- Joins the fold of a drone's arm to its motor clamp, and houses the motor leads.
- Datum: floor of the fold's socket, s = 0; s runs outward.
- Fold socket: 39.8 mm bore, 70 mm deep, with M3 screws from both sides, level, at s = 40.
- Rotor axis at s = 448. The motor clamp has a 39.8 mm bore from s = 393, and level M3 screws at s = 448.
- Leads leave upward through an opening that begins at s = 490, and the tube must not cover it.
- Inside: a sleeved bundle 12 mm thick, coiled on an 11 mm radius.
- Load: 130 N upward at the rotor axis.
- Rain and spray chemicals.
- 1,200 a year.

Bending and the coil of leads settle the section. The coil needs 2 x (11 + 6) = 34 mm inside. Stock 6061-T6 tube of 40 x 2 mm gives 36 mm.

The moment is greatest at the socket's mouth: 130 N x 0.378 m = 49 N·m. On the turned end's modulus of 1,990 mm³ that is 25 MPa, and the tip rises less than 1 mm.

The tube is sawn to 490 mm, so it stops where the lead opening begins. Stock tube varies too much for a good clamp fit, so both ends are turned to 39.7 mm, leaving 0.1 mm of play in the sockets. The turned lengths, 72 and 99 mm, run 2 mm past each seat. A small chamfer round the outside leads each end in. At the motor end the bore's edge has a 0.5 mm radius: the leads turn upward just there, and a sharp edge could chafe through their insulation in flight.

Level 3.2 mm holes take the cross screws. They lie on the neutral axis for lift, where they cost almost no strength.

CAD program (CadQuery, mm):

```python
"""Arm tube."""

import cadquery as cq

ROTOR_R = 850
FOLD_R = 373
LEAD_IN = 0.5  # chamfer round the outside of each end
BORE_EDGE = 0.5  # radius of the bore's edge at the motor end, where the leads turn upward
TUBE_D = 40
TUBE_WALL = 2
SEAT_PLAY, TUBE_SEAT, SIZED_PAST = 0.1, 39.8, 2  # stock tube is turned to size where it enters a seat, and a little further
OUTER_L = 99
OUTER_FLOOR = 29
OUTER_CROSS = 69
PEG_HOLE = 3.2
MOUNT_IN = -55
TUBE_END = 42
TUBE_R = FOLD_R + OUTER_FLOOR
TUBE_L = ROTOR_R + TUBE_END - TUBE_R
TUBE_SIZED = (OUTER_L - OUTER_FLOOR + SIZED_PAST, TUBE_END - MOUNT_IN + SIZED_PAST)  # at the fold, at the motor


def make_arm_tube():
    bore_r = TUBE_D / 2 - TUBE_WALL
    r = (TUBE_SEAT - SEAT_PLAY) / 2
    profile = [
        (bore_r, 0),
        (r - LEAD_IN, 0),
        (r, LEAD_IN),
        (r, TUBE_SIZED[0]),
        (TUBE_D / 2, TUBE_SIZED[0]),
        (TUBE_D / 2, TUBE_L - TUBE_SIZED[1]),
        (r, TUBE_L - TUBE_SIZED[1]),
        (r, TUBE_L - LEAD_IN),
        (r - LEAD_IN, TUBE_L),
        (bore_r, TUBE_L),
    ]
    peg_holes = (
        cq.Workplane("XZ")
        .pushPoints([(0, OUTER_CROSS - OUTER_FLOOR), (0, TUBE_L - TUBE_END)])
        .circle(PEG_HOLE / 2)
        .extrude(TUBE_D, both=True)
    )
    return (
        cq.Workplane("XZ")
        .polyline(profile)
        .close()
        .revolve(360, (0, 0), (0, 1))
        .faces(">Z")
        .edges(cq.selectors.RadiusNthSelector(0))  # the shorter edge is the bore's
        .fillet(BORE_EDGE)
        .cut(peg_holes)
    )


result = make_arm_tube()
```
